A rubber-faced plate presses each sack down in a robot's gripper. Two arms carry the plate, one at each side, and swing on a shaft; a cylinder pulls one of them. Origin: the shaft's axis; u away from the bag, v up.

- Shaft bush: 30 mm outside, 15 mm long, plus a flange 38 mm across and 2 mm thick against the arm's side.
- Cylinder: its fork is 15.2 mm wide inside and pulls at u 25, v 90, on a pin bush 12 mm outside. Pull 690 N, level and toward the bag. With the plate raised, the fork's underside lies at v 78, and the barrel begins at u −123, with its underside at v 64.
- Press plate: 15 mm thick, underside at v 56, lying against the arm's side. M6 threads in its edge at u −72 and −108, v 63.5.
- The pad bears on the bag with 450 N, about 140 mm from the shaft. Assume one arm carries it all.
- The bag's shoulder rises beside the shaft, below the plate.
- One design for left and right, driven or not. 1,200 a year, painted.

All the joints lie in one plane, so a flat lever works. I laser cut it from 15 mm 6061, which matches the bush lengths and enters the 15.2 mm fork with 0.2 mm to spare. Rolled plate can be several tenths too thick for that, so it must be ordered milled on both faces to 15 ±0.1 mm, and the horn's faces stay unpainted. The bush bores are then reamed.

The shape is a crank: a hub round the shaft, a horn up to the cylinder pin, and a foot that reaches inward over the bag's shoulder. The foot is 15 mm deep at its tip, level with the press plate, and ends at u −118, just past the second screw. Where it leaves the hub, 450 N × 78 mm = 35 N·m gives 50 MPa, as the foot has deepened to 16.8 mm there and is 15 mm thick. A 20 mm radius eases that corner.

Every arm has the pin bore, though only one in each pair is driven. The flat shape can be turned over, so a single part serves all four places.

CAD program (build123d, mm):

```python
"""Press arm."""

import math
from typing import NamedTuple
from build123d import *

PITCH = {3: 0.5, 4: 0.7, 5: 0.8, 6: 1, 8: 1.25, 10: 1.5, 12: 1.75, 16: 2}
CLEAR = {3: 3.4, 4: 4.5, 5: 5.5, 6: 6.6, 8: 9, 10: 11, 12: 13.5, 16: 17.5, 20: 22}
COUNTERSINK = 9


class Ram(NamedTuple):
    """An air cylinder. start and length: of its barrel, from the rear eye. eye: how far that lies beyond the gripper's middle. lever: the rod's pin, outward and up from the jaw's shaft."""
    bore: float
    stroke: float
    rod: float
    size: float
    start: float
    length: float
    piston: float
    eye: float
    lever: tuple

    @property
    def line(self):
        return Vector(0, -JAW_Y - self.lever[0] - self.eye, JAW_Z + self.lever[1] - EYE_Z)

    @property
    def piston_out(self):
        return self.start + (self.length + self.stroke + self.piston) / 2


GRIP_PLATE = (430, 230, 15)
END_H = 102
JAW_Y = 255
JAW_Z = -154
PRESS_RAM = Ram(40, 50, 12, 52, 20, 96, 16, -16, (25, 90))
EYE_Z = -64
PIN_BUSH = (10, 12)
PRESS_REACH = (62, 118, 160)
PRESS_PAD = (120, 80, 4)
PRESS_SCREWS = (72, 108)
PRESS_BUSH = (25.06, 30, 38, 2)
UP = (0, 0, 1)
DOWN = (0, 0, -1)
ON = (Align.CENTER, Align.CENTER, Align.MIN)


class Holes(NamedTuple):
    """kind: drill, countersunk, blind, ream, blind ream, tap (blind, drilled three pitches deeper) or tap through. sunk: counterbore. over: metal that may stand above the points."""
    name: str
    points: list
    into: tuple
    d: float
    depth: float
    kind: str = "drill"
    sunk: tuple = (0, 0)
    over: float = 0

    def solids(self):
        steps = [(self.d, self.depth)] + [self.sunk] * bool(self.sunk[0])
        steps += [(self.d - PITCH[self.d], self.depth + 3 * PITCH[self.d])] if self.kind == "tap" else []
        way = Vector(self.into)
        cones = [Solid.make_cone(COUNTERSINK / 2, 0, COUNTERSINK / 2, Plane(p, z_dir=way)) for p in self.points if self.kind == "countersunk"]
        return [Solid.make_cylinder(d / 2, deep + self.over, Plane(Vector(p) - way * self.over, z_dir=way)) for p in self.points for d, deep in steps] + cones

    def heads(self, frame=Location(), lift=0):
        """Where the screws' heads bear."""
        way = Vector(self.into)
        return [frame * Plane(Vector(p) + way * (self.sunk[1] - lift), z_dir=-way).location for p in self.points]


def machine(*features):
    if features:
        add([solid for feature in features for solid in feature.solids()], mode=Mode.SUBTRACT)


def outline(points, plane=Plane.XY):
    """A polygon whose corners (x, y, radius) are rounded."""
    points = points if sum(a[0] * b[1] - a[1] * b[0] for a, b in zip(points, [*points[1:], points[0]])) > 0 else points[::-1]
    corners, edges, ends = [Vector(p[0], p[1]) for p in points], [], []
    for k, p in enumerate(points):
        here, r = corners[k], p[2] if len(p) > 2 else 0
        a, b = (corners[k - 1] - here).normalized(), (corners[(k + 1) % len(points)] - here).normalized()
        half = math.acos(max(-1, min(1, a.dot(b)))) / 2
        ends.append((here + a * (r / math.tan(half)), here + b * (r / math.tan(half))))
        edges.append(Edge.make_three_point_arc(ends[-1][0], here + (a + b).normalized() * (r / math.sin(half) - r), ends[-1][1]) if r else None)
    sides = [Edge.make_line(ends[k - 1][1], ends[k][0]) if (ends[k - 1][1] - ends[k][0]).length > 1e-6 else None for k in range(len(points))]
    return Face(Wire([e for pair in zip(sides, edges) for e in pair if e is not None])).moved(plane.location)


def plate(face, thick, holes=(), windows=(), drilled=()):
    """holes: (points, d) that the laser cuts."""
    with BuildPart() as p:
        extrude(face, thick, dir=UP)
        for points, d in holes:
            with Locations(*[(q[0], q[1], 0) for q in points]):
                Cylinder(d / 2, thick, align=ON, mode=Mode.SUBTRACT)
        for window in windows:
            extrude(window, thick, dir=UP, mode=Mode.SUBTRACT)
        machine(*drilled)
    return p.part


GRIP_T = GRIP_PLATE[2]
PRESS_UNDER = -END_H - JAW_Z + PRESS_PAD[2]  # the press plate's underside; the raised pad's face lies 4 lower, at 52
PRESS_ARM_HOLES = [Holes("BUSH BORE", [(0, 0, GRIP_T)], DOWN, PRESS_BUSH[1], GRIP_T, "ream"), Holes("PIN BUSH BORE", [(*PRESS_RAM.lever, GRIP_T)], DOWN, PIN_BUSH[1], GRIP_T, "ream"),
                   Holes("PLATE SCREWS", [(-u, PRESS_UNDER + GRIP_T / 2, GRIP_T) for u in PRESS_SCREWS], DOWN, CLEAR[6], GRIP_T)]


def press_arm_blank():  # reaches over the bag's shoulder, and under the cylinder's rod
    (u, v), (root, tip, _), top = PRESS_RAM.lever, PRESS_REACH, PRESS_UNDER + GRIP_T
    return plate(outline([(-25, -25, 24), (24, -25, 24), (u + 16, v + 15, 13), (u - 14, v + 15, 13), (u - 20, top + 4, 8), (-tip, top, 3), (-tip, PRESS_UNDER, 3), (-root, PRESS_UNDER, 20), (-25, 20, 20)]), GRIP_T)


with BuildPart() as p:
    add(press_arm_blank())
    machine(*PRESS_ARM_HOLES)

result = p.part
```
